We need the front end cover of a servo motor; it mounts the motor and holds its main bearing. Measure from the mounting face.

Machine side: 130 mm square, pilot 110 h7 and 6 high, four M8 screws in 9 mm holes on a 145 mm circle at 45°. A 24 x 40 x 7 shaft seal ends 6.5 mm in front of the face.

Motor side: the housing starts 18 mm behind, with a 119 H7 register 5.5 deep to be sealed by a 1.5 mm O-ring. Four M6 x 25 screws at (37.5, 57) and its quarter turns enter it from the front by 14 mm; a 4 mm dowel stands at (-37.5, 57). The 52 x 15 mm bearing starts 3 mm behind the face. Its retainer, 88 mm across, seats 7.5 mm behind, with three M4 on a 77 mm circle at 30, 150 and 270°. The stator's potted winding, a ring 112 mm outside and 80 mm inside, reaches into the cover up to 14 mm behind the face.

The bearing brings 657 N across and 228 N along the axis. IP65, 20,000 a year.

Steps on both sides, bosses and ribs at 20,000 a year call for a die casting in A380, with stock left where it is turned. Pilot and mounting face are turned first, and then hold the piece while spigot and bearing seat are cut, which keeps them in line.

The plate is 11.5 mm thick at the M8 screws, and a cross-shaped neck carries on to the housing at 18 mm. The M6 heads sink 7 mm, so they stay below the mounting face. A 4 mm web with six ribs joins the bearing's boss to the outer wall, and a 5 mm haunch thickens it at the pilot's root.

The bearing's outer ring rests on a turned shoulder from 46 to 52 mm; inside that, the casting stands back 0.5 mm. The spigot's groove squeezes the O-ring from 1.5 to 1.15 mm.

CAD program (CadQuery, mm):

```python
"""Front flange."""

import math
import cadquery as cq

FRAME = 130
ARM_WIDTH, ARM_CORNER = 86, 3.5  # the cross-shaped section leaves room for the mounting bolts
WAIST_D, WAIST_BLEND = 127, 2
TIE_AT = (37.5, 57)  # four M6, in steps of 90 degrees
DOWEL_AT = (-37.5, 57)
DOWEL_HOLE_D = 4.1
DOWEL_HOLE_DEPTH = 6
SPIGOT_D, SPIGOT_BORE, SPIGOT_LENGTH = 118.98, 113.6, 5.5  # H7/j6 in its register
RING_GROOVE_D, RING_GROOVE_AT, RING_GROOVE_WIDTH = 116.7, 1.8, 2
STOCK = 0.5  # on the faces of a casting that are machined
DRAFT, CORE_DRAFT = 1.5, 2.5  # degrees, outside and on cores
LEAD_IN = 0.5
FLANGE_THICK, FLANGE_CORNER, FLANGE_DEPTH, FLANGE_DRAFT = 11.5, 13, 18, 1.2
PILOT_D, PILOT_HEIGHT = 110, 6
MOUNT_CIRCLE, MOUNT_D = 145, 9
TIE_SINK_D, TIE_SINK_DEPTH = 12.5, 7
CORED = (*[((side * x, y), d, depth) for side in (-1, 1)  # place, diameter and depth in each arm
           for x, y, d, depth in ((15, 60.8, 4.5, 14.5), (27.5, 58.3, 7, 15), (39.7, 48, 4, 14.5))], ((-35, 52), 4, 13), (DOWEL_AT, 4.1, 14.5))
BOLT_LAND_D, BOLT_MOAT, BOLT_MOAT_ARC = 17.5, (2.4, 3.5), 156  # a groove, wide and deep, runs round the outside of each land
PILOT_STEPS = (50.5, 44.5)  # radii at which the pilot's face steps down
HUB_STEPS = (33.5, 28.5)  # radii at which it steps up again
PILOT_FLOOR, HUB_HEIGHT, STEP_RUN = 3, 6.5, 0.8
WEB_BACK, WEB_RIBS, WEB_RIB_THICK, WEB_RIB_END = -1, 6, 3.5, -7
WEB_HAUNCH = 5  # it carries the web past the pilot's root into the wall
SEAL_D = 40
SEAL_WIDTH = 7
SEAL_STOP_D = 36
SEAL_AT = HUB_HEIGHT - SEAL_WIDTH
FRONT_BEARING, FRONT_BEARING_AT = (25, 52, 15), -3  # 6205, the fixed bearing
FRONT_SHOULDER_D, FRONT_RELIEF = 46, 0.5  # the turned shoulder of the 6205's outer ring, and the cast recess within it
FRONT_BOSS_D, FRONT_BOSS_END = 58.5, -17
FACE_HOLE_CIRCLE, FACE_HOLE_ANGLES, FACE_HOLE_D = 77, (90, 210, 330), 4
FACE_HOLE_DEPTH, FACE_HOLE_BOSS_END = 6, -5.5  # blind, so that they don't pass the seal by
RETAINER_CIRCLE, RETAINER_ANGLES, RETAINER_PAD_D, RETAINER_SEAT = 77, (30, 150, 270), 9.5, -7.5
METRIC = {2: (0.4, 1.6, 2.4, 3.8, 2, 1.5), 2.5: (0.45, 2.05, 2.9, 4.5, 2.5, 2), 3: (0.5, 2.5, 3.4, 5.5, 3, 2.5),
          4: (0.7, 3.3, 4.5, 7, 4, 3), 6: (1, 5, 6.6, 10, 6, 5)}
RETAINER_TAP = (4, 7.4, 8.5)


def polar(radius, angle):
    return radius * math.cos(math.radians(angle)), radius * math.sin(math.radians(angle))


def circle_of(diameter, angles):
    return [polar(diameter / 2, a) for a in angles]


def fourfold(point):
    x, y = point
    return [(x, y), (-y, x), (-x, -y), (y, -x)]


def lean(height, angle=DRAFT):
    return abs(height) * math.tan(math.radians(angle))


def clearance(d):
    return METRIC[d][2]


DIAGONALS = (45, 135, 225, 315)
TIE_POINTS = fourfold(TIE_AT)
MOUNT_POINTS = circle_of(MOUNT_CIRCLE, DIAGONALS)
FACE_HOLE_POINTS = circle_of(FACE_HOLE_CIRCLE, FACE_HOLE_ANGLES)
RETAINER_POINTS = circle_of(RETAINER_CIRCLE, RETAINER_ANGLES)


def turned(points, blends=()):
    """A section of (radius, z) points, revolved about z; blends: (radius of the blend, indices of its corners)."""
    corners = [cq.Vector(x, 0, z) for x, z in points]
    section = cq.Face.makeFromWires(cq.Wire.makePolygon(corners, close=True))
    for radius, indices in blends:
        vertices = section.Vertices()
        section = section.fillet2D(radius, [min(vertices, key=lambda v: (v.Center() - corners[i]).Length) for i in indices])
    return cq.Workplane("XZ").newObject([section.outerWire()]).toPending().revolve(360, (0, 0, 0), (0, 1, 0))


def discs(points, d, z=0):
    return cq.Workplane("XY", origin=(0, 0, z)).pushPoints(points).circle(d / 2)


def cross(z=0):
    """The body's outline behind the flange."""
    end, side, waist = FRAME / 2, ARM_WIDTH / 2, WAIST_D / 2
    # Centre of the blend between an arm's side and the waist
    y = side + WAIST_BLEND
    x = math.sqrt((waist + WAIST_BLEND) ** 2 - y ** 2)
    k = waist / (waist + WAIST_BLEND)
    quarter = [(end, side - ARM_CORNER), (end - ARM_CORNER, side), (x, side), (k * x, k * y),
               (k * y, k * x), (side, x), (side, end - ARM_CORNER), (side - ARM_CORNER, end)]
    outline = cq.Workplane("XY", origin=(0, 0, z)).moveTo(end, ARM_CORNER - side)
    for i in range(4):
        p = [fourfold(point)[i] for point in quarter]
        outline = (
            outline.lineTo(*p[0])
            .tangentArcPoint(p[1], relative=False)
            .lineTo(*p[2])
            .tangentArcPoint(p[3], relative=False)
            .tangentArcPoint(p[4], relative=False)
            .tangentArcPoint(p[5], relative=False)
            .lineTo(*p[6])
            .tangentArcPoint(p[7], relative=False)
        )
    return outline.close()


def tapped(d, thread, drilled):
    """A blind tapped hole with its drill point; the mouth is at z = 0."""
    core = METRIC[d][1] / 2
    return turned([(0, 0), (d / 2, 0), (d / 2, -thread), (core, -thread), (core, -drilled), (0, -drilled - lean(core, 31))])


def cast_spigot(way):
    """An end shield's spigot with its stock, on a joint face at z = 0; it points along z (way 1) or against it (-1)."""
    r, end = SPIGOT_D / 2 + STOCK, SPIGOT_LENGTH + STOCK
    points = [(0, 0), (r + 0.9, 0), (r + 0.9, STOCK), (r + lean(SPIGOT_LENGTH, 3), STOCK), (r, end), (0, end)]
    return turned([(x, way * z) for x, z in points], [(0.6, (3,))])


def spigot_cut(way):
    """What the lathe takes from that joint face and its spigot."""
    r, groove, end = SPIGOT_D / 2, RING_GROOVE_D / 2, SPIGOT_LENGTH
    points = [(FRAME, 0), (r, 0), (r, RING_GROOVE_AT), (groove, RING_GROOVE_AT), (groove, RING_GROOVE_AT + RING_GROOVE_WIDTH),
              (r, RING_GROOVE_AT + RING_GROOVE_WIDTH), (r, end - LEAD_IN), (r - LEAD_IN, end), (SPIGOT_BORE / 2 - 1, end),
              (SPIGOT_BORE / 2 - 1, end + 1), (FRAME, end + 1)]
    return turned([(x, way * z) for x, z in points])


def bolt_moat():
    """The groove round the mounting hole on the x axis."""
    width, depth = BOLT_MOAT
    middle, half = (BOLT_LAND_D + width) / 2, BOLT_MOAT_ARC / 2
    x, y = polar(middle, half)
    moat = cq.Workplane("XY", origin=(MOUNT_CIRCLE / 2, 0, -FLANGE_THICK))
    for height, r in ((0, width / 2), (depth, width / 2 - lean(depth, 5.5))):
        inner, outer = middle - r, middle + r
        dx, dy = polar(r, half + 90)
        moat = (
            moat.workplane(offset=height)
            .moveTo(*polar(outer, -half))
            .threePointArc((outer, 0), polar(outer, half))
            .threePointArc((x + dx, y + dy), polar(inner, half))
            .threePointArc((inner, 0), polar(inner, -half))
            .threePointArc((x + dx, -y - dy), polar(outer, -half))
            .close()
        )
    return moat.loft(ruled=True)


def front_flange_casting():
    down, up = (PILOT_HEIGHT - PILOT_FLOOR) / 2, (HUB_HEIGHT - PILOT_FLOOR) / 2
    joint, end = -FLANGE_DEPTH - STOCK, -FLANGE_DEPTH - SPIGOT_LENGTH - STOCK
    pilot, room = PILOT_D / 2 + STOCK, SPIGOT_BORE / 2
    seal, seat, boss = SEAL_D / 2 - 0.3, FRONT_BEARING[1] / 2 - 0.3, FRONT_BOSS_D / 2
    face = [(pilot + 2, 0), (pilot + 2, STOCK), (pilot + lean(PILOT_HEIGHT, 3), STOCK), (pilot, PILOT_HEIGHT)]
    for k, r in enumerate(PILOT_STEPS):
        face += [(r, PILOT_HEIGHT - k * down), (r - STEP_RUN, PILOT_HEIGHT - (k + 1) * down)]
    for k, r in enumerate(HUB_STEPS):
        face += [(r, PILOT_FLOOR + k * up), (r - STEP_RUN, PILOT_FLOOR + (k + 1) * up)]
    face += [(0, HUB_HEIGHT), (0, 0)]
    land, shoulder, relief = FRONT_SHOULDER_D / 2, FRONT_BEARING_AT - STOCK, FRONT_BEARING_AT + FRONT_RELIEF
    inside = [(0, HUB_HEIGHT), (seal, HUB_HEIGHT), (seal - lean(SEAL_WIDTH, 3.7), SEAL_AT + STOCK),
              (SEAL_STOP_D / 2 - 0.7, SEAL_AT + STOCK), (SEAL_STOP_D / 2 - 0.3, relief),
              (land - 0.3, relief), (land + 0.3, shoulder), (seat - lean(FRONT_BEARING[2], CORE_DRAFT), shoulder),
              (seat, FRONT_BOSS_END), (boss - 1, FRONT_BOSS_END), (boss, FRONT_BOSS_END + 1), (boss + lean(FRONT_BOSS_END, CORE_DRAFT), WEB_BACK),
              (room - lean(end, 2) - WEB_HAUNCH, WEB_BACK), (room - lean(end + WEB_HAUNCH, 2), WEB_BACK - WEB_HAUNCH), (room, end), (0, end)]
    casting = (
        cq.Workplane("XY", origin=(0, 0, STOCK))
        .sketch().rect(FRAME, FRAME).vertices().fillet(FLANGE_CORNER).finalize()
        .extrude(-FLANGE_THICK - STOCK, taper=FLANGE_DRAFT)
        .union(cross(STOCK).extrude(joint - STOCK, taper=FLANGE_DRAFT))
        .union(cast_spigot(-1).translate((0, 0, -FLANGE_DEPTH)))
        .union(turned(face, [(0.6, (2, *range(4, 12)))]))
        .cut(turned(inside, [(0.6, (2, 5, 7)), (1.5, (11, 12, 13))]))
    )
    # Pads for the bearing retainer, bosses behind the holes in the face, and ribs from the bearing boss to the wall
    ribs = (
        cq.Workplane("XY", origin=(0, 0, WEB_BACK))
        .polarArray((boss + room) / 2, RETAINER_ANGLES[0], 360, WEB_RIBS)
        .rect(room - boss + 3, WEB_RIB_THICK)
        .extrude(WEB_RIB_END - WEB_BACK, taper=4.5)
    )
    casting = (
        casting
        .union(discs(RETAINER_POINTS, RETAINER_PAD_D, WEB_BACK).extrude(RETAINER_SEAT - STOCK - WEB_BACK, taper=4))
        .union(discs(FACE_HOLE_POINTS, RETAINER_PAD_D, WEB_BACK).extrude(FACE_HOLE_BOSS_END - WEB_BACK, taper=4))
        .union(ribs)
    )
    # Cored holes, and the sinks for the screw heads
    casting = (
        casting
        .cut(discs(FACE_HOLE_POINTS, FACE_HOLE_D, PILOT_FLOOR).extrude(-FACE_HOLE_DEPTH, taper=4))
        .cut(discs(MOUNT_POINTS, MOUNT_D, STOCK).extrude(-FLANGE_THICK - STOCK, taper=3))
        .cut(discs(TIE_POINTS, TIE_SINK_D, STOCK).extrude(-TIE_SINK_DEPTH - STOCK, taper=3.5))
        .cut(discs(TIE_POINTS, clearance(6) - 0.5, -TIE_SINK_DEPTH).extrude(joint + TIE_SINK_DEPTH, taper=3))
    )
    # Holes and grooves from behind core out the heavy places; round each mounting hole stays a land of the full thickness for an M8 washer
    for point, d, depth in CORED:
        casting = casting.cut(discs(fourfold(point), d, joint - 1).extrude(depth, taper=3))
    moat = bolt_moat()
    for angle in DIAGONALS:
        casting = casting.cut(moat.rotate((0, 0, 0), (0, 0, 1), angle))
    return casting


pilot, seal, seat, stop = PILOT_D / 2, SEAL_D / 2, FRONT_BEARING[1] / 2, SEAL_STOP_D / 2
flange = front_flange_casting()
# Mounting face and pilot
flange = flange.cut(turned([(FRAME, 0), (pilot, 0), (pilot, PILOT_HEIGHT - LEAD_IN), (pilot - 2 * LEAD_IN, PILOT_HEIGHT + LEAD_IN),
                            (FRAME, PILOT_HEIGHT + LEAD_IN)]))
# Joint face, spigot and O-ring groove
flange = flange.cut(spigot_cut(-1).translate((0, 0, -FLANGE_DEPTH)))
# Seats of the lip seal and the bearing
flange = flange.cut(turned([(0, HUB_HEIGHT), (seal + LEAD_IN, HUB_HEIGHT), (seal, HUB_HEIGHT - LEAD_IN), (seal, SEAL_AT), (stop, SEAL_AT),
                            (stop, FRONT_BEARING_AT), (seat, FRONT_BEARING_AT), (seat, FRONT_BOSS_END + LEAD_IN), (seat + LEAD_IN, FRONT_BOSS_END),
                            (0, FRONT_BOSS_END)]))
flange = (
    flange
    .cut(discs(MOUNT_POINTS, MOUNT_D).extrude(-FLANGE_DEPTH))
    .cut(discs(TIE_POINTS, clearance(6)).extrude(-FLANGE_DEPTH))
    .cut(discs(RETAINER_POINTS, RETAINER_PAD_D, RETAINER_SEAT).extrude(-STOCK))
)
retainer_hole = tapped(*RETAINER_TAP).rotate((0, 0, 0), (1, 0, 0), 180)
for x, y in RETAINER_POINTS:
    flange = flange.cut(retainer_hole.translate((x, y, RETAINER_SEAT)))
flange = flange.cut(discs([DOWEL_AT], DOWEL_HOLE_D, -FLANGE_DEPTH).extrude(DOWEL_HOLE_DEPTH))

result = flange
```
